- Rear half of a tilting camera head on a duct robot. It houses the tilt drive.
- Datum: tilt axis at mid-width; x rearward, y sideways, z up, in mm.
- Front half: joint plane at x -7, outline 40 wide, z -21.5 to 10.5, M2 threads at (±17, 7.7) and (±17, -14.7).
- Fork arms stand at y ±20.5. The fork's base lies 25 below the axis, and the head must swing over it.
- Two flanged bearings, 5 x 11 x 5 (flange 12.5 x 1), sit on the axis, flush with the sides.
- Servo: 7 x 16.6 x 20, output on the axis toward -y. Its two M1.6 lugs lie in the plane x 3.5, at y -7, z 6.2 and -17.8.
- A 1.8 mm camera lead needs room for a loop beside it.
- Torque 0.12 N·m at most; knocks against duct roofs. 150 yearly.

The head takes knocks and must keep two small bearings in line. I mill this half from solid 6061 and anodise it black, with the bearing seats masked.

The joint plane lies 7 mm ahead of the axis. Both 10.99 mm seats are therefore whole circles in this half, with 1.5 mm of metal in front, and a worn servo can be changed without disturbing them. A recess of 13 x 1 mm sinks each flange.

The back ends at x 8.5. Its lower corner is 23.1 mm from the axis and swings clear of the fork's base at 25.

The pocket is 28 mm wide and has two depths. The ledges at x 3.5 carry the servo's lugs on 5 mm of metal, enough for M1.6 threads 3.1 mm deep. Between them it goes on to x 6.5. That gives the lead its loop and leaves a 2 mm back wall.

Four M2 screws come from behind, with their heads sunk 3.5 mm.

The part in build123d (millimetres):

```python
"""Head rear. The servo's lugs are screwed to the two ledges; beside it the camera's lead lies in a loop."""

import math
from build123d import *

LEFT, RIGHT = SIDES = (-1, 1)
FORE = (-1, 0, 0)
AFT = (1, 0, 0)
UP = (0, 0, 1)
PITCH = {1.6: 0.35, 2: 0.4, 2.5: 0.45, 3: 0.5, 4: 0.7, 12: 1}
CLEARANCE = {1.6: 1.8, 2: 2.2, 2.5: 2.9, 3: 3.4, 4: 4.5}
DRILL_POINT = 118
LEAD = 0.3  # lead-in chamfer
TIGHT = 0.01  # interference of a bearing's outer ring (N7)
B685 = (5, 11, 5, 6.9)
FLANGE_D, FLANGE_T = 12.5, 1  # of the F685
SEAT_685 = B685[1] - TIGHT
FRONT_X = -139
PAN_X = -118
HEAD_X0, HEAD_SEAM, HEAD_X1 = FRONT_X - PAN_X, -7, 8.5  # from the tilt axis
HEAD_W, HEAD_R, HEAD_EDGE = 40, 7, 0.6
HEAD_H, LENS_Z, HEAD_BROW_Z, HEAD_CHIN_Z = 28, -3.5, -15, -21.5
HEAD_ROOM, HEAD_SCREWS = (28, 24), (34, 22.4)
SERVO, SERVO_TOP, SERVO_HOLES, SERVO_LUG = (7, 16.6, 20), 4.2, 24, (7, 4, 1)  # 6 g wing servo; its flat lugs: place under the top, width, thickness
SERVO_MIDDLE = SERVO_TOP - SERVO[2] / 2
SERVO_ROOM, LOOP_ROOM = (-20, 8.5), (-14, 4.6)  # from z to z


def at(point, way=UP, x=None):
    """A place whose z axis points along way."""
    return Plane(origin=point, z_dir=way, x_dir=x or ((0, 1, 0) if abs(way[0]) > 0.5 else (1, 0, 0))).location


def side_at(s, xz, y, facing=1, turn=0):
    """A place on side s, y from the middle, whose z axis points outward (facing 1) or inward (-1)."""
    return at((xz[0], s * y, xz[1]), (0, s * facing, 0), (math.cos(math.radians(turn)), 0, math.sin(math.radians(turn))))


def shape(corners):
    """A sketch from its corners; a third number rounds that corner."""
    with BuildSketch() as sketch:
        Polygon(*[c[:2] for c in corners], align=None)
        for x, y, r in (c for c in corners if len(c) > 2):
            fillet(sketch.vertices().sort_by_distance((x, y, 0))[0], r)
    face = sketch.face()
    return face if face.normal_at().Z > 0 else -face


def chamfered(corners):
    """Corners (r, z) of a turned piece; a third number chamfers that corner."""
    points = []
    for before, corner, after in zip(corners[-1:] + corners[:-1], corners, corners[1:] + corners[:1]):
        here = Vector(*corner[:2])
        cuts = [here + (Vector(*other[:2]) - here).normalized() * corner[2] for other in (before, after)] if len(corner) > 2 else [here]
        points += [(p.X, p.Y) for p in cuts]
    return points


def half_section(corners):
    """The sketch that is revolved about z."""
    return Plane.XZ * shape(chamfered(corners))


def cut(places, corners):
    """Cuts the hole whose wall runs through corners (r, z) at each place."""
    with Locations(*places):
        add(Solid.revolve(half_section([(0, corners[0][1]), *corners, *[(0, corners[-1][1])][:corners[-1][0] > 0]]), 360, Axis.Z), mode=Mode.SUBTRACT)


def drill_point(d, depth):
    return [(d / 2, -depth), (0, -depth - d / 2 / math.tan(math.radians(DRILL_POINT / 2)))]


def bore(places, d, depth, lead=0):
    cut(places, [*([(d / 2 + lead, 0), (d / 2, -lead)] if lead else [(d / 2, 0)]), (d / 2, -depth)])


def tapped(places, m, depth):
    """A blind thread, drilled two pitches deeper."""
    core = m - PITCH[m]
    cut(places, [(m / 2, 0), (m / 2, -depth), (core / 2, -depth), *drill_point(core, depth + 2 * PITCH[m])])


def counterbored(places, m, d, sunk, depth):
    cut(places, [(d / 2, 0), (d / 2, -sunk), (CLEARANCE[m] / 2, -sunk), (CLEARANCE[m] / 2, -depth)])


def grid(size):
    return [(a * size[0] / 2, b * size[1] / 2) for a in SIDES for b in SIDES]


HEAD_TOP = LENS_Z + HEAD_H / 2
SHELL_SCREWS = [(y, LENS_Z + z) for y, z in grid(HEAD_SCREWS)]
SERVO_SCREWS = [(SERVO_LUG[0] - HEAD_ROOM[0] / 2, SERVO_MIDDLE + s * SERVO_HOLES / 2) for s in SIDES]


def head_half(x0, x1):
    """The head's outer body between x0 and x1; the tilt axis is the y axis."""
    edge = [(HEAD_X0, HEAD_BROW_Z, HEAD_R), (HEAD_SEAM, HEAD_CHIN_Z), (HEAD_X1, HEAD_CHIN_Z), (HEAD_X1, HEAD_TOP), (HEAD_X0, HEAD_TOP, HEAD_R)]
    with BuildPart() as half:
        extrude(Plane.XZ * shape(edge), HEAD_W / 2, both=True)
        chamfer(half.faces().filter_by(Axis.Y).edges(), HEAD_EDGE)
        with Locations(((x0 + x1) / 2, 0, 0)):
            Box(x1 - x0, 2 * HEAD_W, 2 * HEAD_H, mode=Mode.INTERSECT)
    return half.part


def head_room(z0, z1, floor):
    """A pocket from the seam to x = floor."""
    with BuildSketch(Plane.YZ.offset(HEAD_SEAM)) as room_edge:
        with Locations((0, (z0 + z1) / 2)):
            RectangleRounded(HEAD_ROOM[0], z1 - z0, 2.2)
    extrude(room_edge.sketch, floor - HEAD_SEAM, dir=AFT, mode=Mode.SUBTRACT)


with BuildPart() as shell:
    add(head_half(HEAD_SEAM, HEAD_X1 + 1))
    head_room(*SERVO_ROOM, SERVO[0] / 2)
    head_room(*LOOP_ROOM, HEAD_X1 - 2)
    bore([side_at(s, (0, 0), HEAD_W / 2) for s in SIDES], FLANGE_D + 0.5, FLANGE_T)
    bore([side_at(s, (0, 0), HEAD_W / 2 - FLANGE_T) for s in SIDES], SEAT_685, HEAD_W / 2, LEAD)
    tapped([at((SERVO[0] / 2, y, z), FORE) for y, z in SERVO_SCREWS], 1.6, 3.1)
    counterbored([at((HEAD_X1, y, z), AFT) for y, z in SHELL_SCREWS], 2, 4.1, 3.5, HEAD_X1 - HEAD_SEAM)

result = shell.part
```
